Tube round the sensors and wiring at the tail of a motor spindle. It carries no bearing. Distances run rearward from its front face, angles clockwise from the top, seen from the tool.
- Rear support in front and rear plate behind, 116 mm apart: plain faces, each with a plain spigot 123.96 mm across and 7 mm long. Both joints must keep coolant out.
- M6 ties pass from plate to support at 20/140/200/260/320°.
- 5 mm passages run through at 8.5/31.5/48.5/73°, at up to 6 bar. Purge air, 0.5 bar, comes from the plate at 113° and must enter throttled. Ties and passages: 135 mm circle.
- Three sensors, at 72/97/122° and 28 to 36 mm, are set from outside.
- Their hatch: 2.5 mm thick, 69 mm long from 6 mm, 65° wide about 90°, flush, on a gasket squeezed to 1 mm. M3 screws at 61/119°, 10.5 and 70.5 mm.
- The tube passes a 150 mm bore.
- 300 a year.

With no bearing to hold, this tube can be aluminium. I turn it from 6061-T6, mill the hatch seat and anodise it black against coolant. At 149.4 mm it passes the 150 mm bore, and the 12.7 mm wall takes ties and passages.

Both neighbours are plain, so every seal seat is cut here: a groove 2 mm wide near each end of the bore, and a seat 9 mm across round each passage.

The hatch seat is 3.5 mm deep, 2.5 for the hatch and 1 for the gasket. That leaves 1.2 mm of metal over the flood passage at 73°. The window through the wall, 41 x 52 mm, would cut into that passage if it were central, so it lies 6.5 mm to the other side. This keeps 3.2 mm between them, and the sensors can still be reached.

Purge air enters the bore through a 1.5 mm hole. It is drilled from outside through a threaded hole, which a plug then closes.

The part in CadQuery (millimetres):

```python
"""Rear housing."""

from math import cos, radians, sin, tan
import cadquery as cq

EDGE = 0.4  # chamfer on turned edges
POINT, JIG_POINT = 140, 118  # drill points
M3 = (3, 0.5)
M8 = (8, 1.25)
CAP = {2.5: (4.5, 2, 2.9, 5), 3: (5.5, 2.5, 3.4, 6), 4: (7, 3, 4.5, 7.5),  # ISO 4762: head, key, hole, counterbore
       5: (8.5, 4, 5.5, 9.5), 6: (10, 5, 6.6, 10.5), 8: (13, 6, 9, 14.5)}
BODY_D, RELIEF_D = 150, 149.4  # the bore that the tube passes; the tube's outside
BODY_BORE = 124
SPIGOT_SEAL_AT = 4
REAR_L = 116
WALL_CIRCLE = 135  # tie screws and passages
REAR_TIES = [20, 140, 200, 260, 320]
AIR = 8.5
WATER_IN = 31.5
WATER_OUT = 48.5
FLOOD = 73
PURGE = 113
SERVICES = [AIR, WATER_IN, WATER_OUT, FLOOD]
PURGE_AT = 93
THROTTLE = 1.5  # holds the purged rear housing at about 0.1 bar
PASSAGE = 5
SEAT_D, SEAT_DEEP = 9, 1.15  # for an O-ring 6 x 1.5
HATCH_ANGLE, HATCH_HALF, HATCH_AT, HATCH_L, HATCH_R, HATCH_GAP = 90, 32.5, 6, 69, 3, 0.3
HATCH_SCREW_HALF = 29
HATCH_SCREW_IN = 4.5
HATCH_T, WINDOW, WINDOW_AT = 2.5, (41, 52, 5.5), 6.5
GASKET_ROOM = 1
HATCH_SEAT = HATCH_T + GASKET_ROOM


def axial(angles):
    """Points on the wall circle."""
    return [(WALL_CIRCLE / 2 * cos(radians(a)), WALL_CIRCLE / 2 * sin(radians(a))) for a in angles]


def drill(d, depth, mouth=(), point=POINT):
    """A drilled hole from the origin up along z, with a wider mouth (diameter, depth) if given."""
    r = d / 2
    corners = [(0, 0)]
    if mouth:
        corners += [(mouth[0] / 2, 0), (mouth[0] / 2, mouth[1]), (r, mouth[1])]
    else:
        corners.append((r, 0))
    corners += [(r, depth), (0, depth + r / tan(radians(point / 2)))]
    return cq.Workplane("XZ").polyline(corners).close().revolve(360, (0, 0, 0), (0, 1, 0))


def radial(tool, circle, angle, z):
    """The tool, turned to point from the circle to the axis."""
    return (tool.rotate((0, 0, 0), (0, 1, 0), -90)
            .translate((circle / 2, 0, z))
            .rotate((0, 0, 0), (0, 0, 1), angle))


# Turned body
housing = (cq.Workplane("XY")
           .circle(RELIEF_D / 2).circle(BODY_BORE / 2).extrude(REAR_L)
           .faces("<Z or >Z").edges().chamfer(EDGE))
for z in (SPIGOT_SEAL_AT, REAR_L - SPIGOT_SEAL_AT):
    housing = housing.cut(cq.Workplane("XY", origin=(0, 0, z - 1)).circle((BODY_BORE + 2.3) / 2).extrude(2))

# Hatch seat, longer than the hatch by a gap at each end
hatch = (cq.Workplane("XZ")
         .moveTo(RELIEF_D / 2 - HATCH_SEAT, HATCH_AT - HATCH_GAP)
         .rect(2 * HATCH_SEAT, HATCH_L + 2 * HATCH_GAP, centered=False)
         .revolve(2 * HATCH_HALF, (0, 0, 0), (0, 1, 0))
         .edges("#Z").fillet(HATCH_R)
         .rotate((0, 0, 0), (0, 0, 1), HATCH_ANGLE - HATCH_HALF))
housing = housing.cut(hatch)

# Window
width, height, corner = WINDOW
window = (cq.Workplane("XZ", origin=(-WINDOW_AT, 0, HATCH_AT + HATCH_L / 2))
          .rect(width, height).extrude(-BODY_D)
          .edges("|Y").fillet(corner))
housing = housing.cut(window)

# Passages with O-ring seats at both ends, and tie screw holes
front = cq.Workplane("XY")
back = cq.Workplane("XY", origin=(0, 0, REAR_L))
housing = (housing
           .copyWorkplane(back).pushPoints(axial(SERVICES)).cboreHole(PASSAGE, SEAT_D, SEAT_DEEP)
           .copyWorkplane(back).pushPoints(axial(REAR_TIES)).hole(CAP[6][2])
           .copyWorkplane(front).pushPoints(axial(SERVICES)).circle(SEAT_D / 2).cutBlind(SEAT_DEEP))

# Purge passage
purge = (drill(PASSAGE, REAR_L - PURGE_AT, (SEAT_D, SEAT_DEEP))
         .rotate((0, 0, 0), (1, 0, 0), 180)
         .translate((*axial([PURGE])[0], REAR_L)))
housing = housing.cut(purge)

# Hatch threads
hatch_thread = drill(M3[0] - M3[1], 5.5 + 2 * M3[1], (M3[0], 5.5))
for z in (HATCH_SCREW_IN, HATCH_L - HATCH_SCREW_IN):
    for angle in (HATCH_ANGLE - HATCH_SCREW_HALF, HATCH_ANGLE + HATCH_SCREW_HALF):
        housing = housing.cut(radial(hatch_thread, RELIEF_D - 2 * HATCH_SEAT, angle, HATCH_AT + z))

# Purge cross drilling and throttle
cross = drill(6.8, 8.5, (M8[0], 7), JIG_POINT)  # its plug lets condensate out
throttle = drill(THROTTLE, 14, point=JIG_POINT)
for tool in (cross, throttle):
    housing = housing.cut(radial(tool, RELIEF_D, PURGE, PURGE_AT))

result = housing
```
